Solder joints and component edges on the underside of a circuit board face the soft pouch of a lithium cell in a small flying toy. Your part keeps them from piercing or shorting it.

Take the middle of the pouch's upper face as datum. The pouch is 13.5 mm long and 15 mm wide, with edges and corners rounded to 1.5 mm except at one end, where a lower, taped protection board needs no cover. A foam pad, 8 × 7 × 2 mm, 1.5 mm off centre towards the protection board, sticks to your upper face and holds the cell to the board. The deepest component hangs 1.4 mm below the board. Board to housing floor is 8.8 mm, of which the cell takes 6.5 and the pad 2. The cell swells slightly with age. The part must stay put through hand assembly and drops. Quantity: 100,000 a year.

The stack leaves 8.8 − 6.5 − 2 = 0.3 mm, so only a film will do. I choose polyester (PET) 0.2 mm thick. It insulates, is far harder to pierce than the pouch, and leaves 0.1 mm under the cell. Its upper face lies 2 mm below the board, 0.6 mm clear of the deepest component, so it is touched only if the cell swells or shifts.

At 13 × 14.5 mm it covers the pouch, seen from above, to within 0.25 mm of each edge without overhanging, where it could catch on the housing. Its 1.5 mm corners follow those at the pouch's free end.

The film is self-adhesive, so it bonds to the cell without a separate glue step, and the foam pad's own adhesive takes the other face. The outline is flat and simple, so a steel-rule die cuts it from strip.

The part in CadQuery (millimetres):

```python
"""Cell shield."""

import cadquery as cq

shield_l, shield_w, shield_t, shield_corner = 13, 14.5, 0.2, 1.5

result = (
    cq.Workplane("XY")
    .rect(shield_l, shield_w)
    .extrude(shield_t)
    .edges("|Z")
    .fillet(shield_corner)
)
```
